- Covers two toothed belts on the flat side of a welding robot's forearm, against fingers, dust and spatter.
- Datum: wrist axis at (0, 0) on the forearm's machined face; x toward the elbow, y up.
- Face outline: arcs of 47.4 mm about (0, 0), 59.4 about (340, 70), 17.4 about (423, 112) and (423, 52), and a hollow arc of 100.6 about (378, −66), joined by tangents.
- M4 threads at (426, 42), (308, 26), (304, 117), (120, −14), (114, 69) and (−40, −11).
- Belts run from the wrist axis to (362, 80) and (411, 91). Pulleys stand up to 30.5 mm off the face, and a shaft end at the wrist axis 31.5.
- Two motor plates lie on the face, centred at (362, 80) and (411, 91): 44 mm along x, 64 high, 4 thick, corners rounded by 4. They slide 2 mm either way along x to tension the belts.
- Knocked in transport, and taken off for belt service. 1500 a year.

A long, shallow lid with a curved outline, 1500 times a year, suits injection moulding. ABS in a V0 grade takes knocks and doesn't keep burning when spatter lands on it.

The rim follows the casting's edge, so no lip stands out to catch. Height is set by the shaft end at 31.5 mm: with a 3 mm wall and 37 mm outside, the ceiling lies at 34 and clears it by 2.5.

The upper corner of the outer motor plate would clear a plain wall by only 0.5 mm. Slid more than 0.7 mm toward the elbow, it would meet the wall, and at the full 2 mm they would overlap by 0.9. The wall is therefore hollowed there, up to 4.5 mm from the forearm, which leaves 0.5 mm at full slide. In the hollow, 8 mm long, the wall is 1.5 mm thick.

Everything draws one way, so a plain two-plate tool does. The sides lean 7° and the screw wells 3°. Each well goes down to a 4 mm floor on the forearm, so the screws clamp solid plastic and don't pull the roof in.

Round wells at (426, 42), (120, −14), (114, 69) and (−40, −11) would break out through the leaning side. Below the break each would keep a lip, 0.7 to 2 mm thick at the floor, that thins to a knife edge 8 to 15 mm up. Such an edge doesn't fill cleanly and can cut a hand. A round well at (304, 117) would break out right at its floor, where its lip would be under 0.1 mm thick, and one at (308, 26) would be open there by 4.6 mm, with a sharp edge on either side. All six wells are therefore slots, which run out through the side at the well's full width, 9.4 mm at the floor, and down to the 4 mm floor. That leaves no edge sharper than 60°, and at least 2 mm of wall between a slot and the room for the belts.

The outermost holes lie 469 mm apart, where 0.1% of shrinkage is already half a millimetre. The holes are therefore 5 mm for M4. A crease raised 1.2 mm runs along the top.

The part in CadQuery (millimetres):

```python
"""Belt cover.

The wrist axis is at (640, 0) here and x runs toward the wrist: the brief's x is 640 less this x.
y is up, and z points out from the forearm's face, which is at z = 0.
"""

import math
import cadquery as cq

DRAFT = 1.5
COVER_WALL = 3
COVER_FOOT = 4
COVER_HOLE = 5
BEAM_RIM = [(640, 0, 48), (300, 70, 60), (217, 112, 18), (217, 52, 18), (262, -66, -100)]
BELT_COVER_HIGH = 37
BELT_COVER_CREASE = [(224, 68, 5), (330, 50, -12), (612, 15, 3), (612, 30, 3), (305, 106, 5), (224, 107, 5)]
BELT_COVER_SCREWS = [(214, 42), (332, 26), (336, 117), (520, -14), (526, 69), (680, -11)]
BELT_COVER_SIDES = [-107, -103, 76, -103, 76, -15]  # the way from each screw out through the nearest side, in degrees
PLATE_HOLLOW, PLATE_HOLLOW_HIGH = (208.9, 119, 4.9), 4.5  # round the outer motor plate's upper corner at full slide


def polar(radius, angle, centre=(0, 0)):
    return centre[0] + radius * math.cos(math.radians(angle)), centre[1] + radius * math.sin(math.radians(angle))


def grown(rim, by):
    return [(u, v, r + by) for u, v, r in rim]


def tangents(rim):
    """For each circle of a rim: where the outline meets it, its middle on it, and where it leaves."""
    normals = []
    for (u, v, r), (p, q, s) in zip(rim, rim[1:] + rim[:1]):
        normals.append(math.degrees(math.atan2(q - v, p - u) - math.acos((r - s) / math.hypot(p - u, q - v))))
    out = []
    for (u, v, r), a, b in zip(rim, normals[-1:] + normals, normals):
        sweep = (b - a) % 360 if r > 0 else -((a - b) % 360)
        out.append([polar(r, angle, (u, v)) for angle in (a, a + sweep / 2, b)])
    return out


def outline(rim, level=0):
    """The wire round a rim, at z = level."""
    plane = cq.Workplane("XY", origin=(0, 0, level))
    if len(rim) == 1:
        u, v, r = rim[0]
        return plane.moveTo(u, v).circle(r).val()
    marks = tangents(rim)
    path = plane.moveTo(*marks[0][0])
    for here, there in zip(marks, marks[1:] + marks[:1]):
        path = path.threePointArc(here[1], here[2]).lineTo(*there[0])
    return path.wire().val()


def drafted(rim, start, end, edge=0, draft=DRAFT):
    """A rim drawn from start to end with draft, its far edge rounded."""
    inset = abs(end - start) * math.tan(math.radians(draft))
    solid = cq.Workplane(obj=cq.Solid.makeLoft([outline(rim, start), outline(grown(rim, -inset), end)], True))
    return solid.faces(">Z").edges().fillet(edge) if edge else solid


def cover_skin(rim, high, edge, draft, screws, sides=()):
    """The outside of a cover, with a well for each screw, drawn out through the side where sides gives its way."""
    wells = [[(*p, 6.5)] for p in screws]
    for well, angle in zip(wells, sides):
        well.append((*polar(20, angle, well[0][:2]), 6.5))
    skin = drafted(rim, 0, high, edge, draft)
    for well in wells:
        skin = skin.cut(drafted(well, high + 1, COVER_FOOT, 0, 3))
    return skin


def cover_room(rim, high, edge, draft, screws):
    room = drafted(grown(rim, -COVER_WALL), 0, high - COVER_WALL, edge - COVER_WALL, draft)
    for p in screws:
        room = room.cut(drafted([(*p, 6.5 + COVER_WALL)], high + 1, -1, 0, 3))
    return room.union(cq.Workplane("XY").pushPoints(screws).circle(COVER_HOLE / 2).extrude(COVER_FOOT))


BELT_COVER = (grown(BEAM_RIM, -0.6), BELT_COVER_HIGH, 10, 7, BELT_COVER_SCREWS)


def belt_cover_skin():
    crease = drafted(BELT_COVER_CREASE, BELT_COVER_HIGH - 0.2, BELT_COVER_HIGH + 1.2, 0, 50)
    return cover_skin(*BELT_COVER, BELT_COVER_SIDES).union(crease)


def belt_cover_room():
    ceiling = BELT_COVER_HIGH - COVER_WALL
    crease = drafted(grown(BELT_COVER_CREASE, -1), ceiling - 0.2, ceiling + 1.2, 0, 45)
    return cover_room(*BELT_COVER).union(crease).union(drafted([PLATE_HOLLOW], 0, PLATE_HOLLOW_HIGH, 0, 3))


result = belt_cover_skin().cut(belt_cover_room())
```
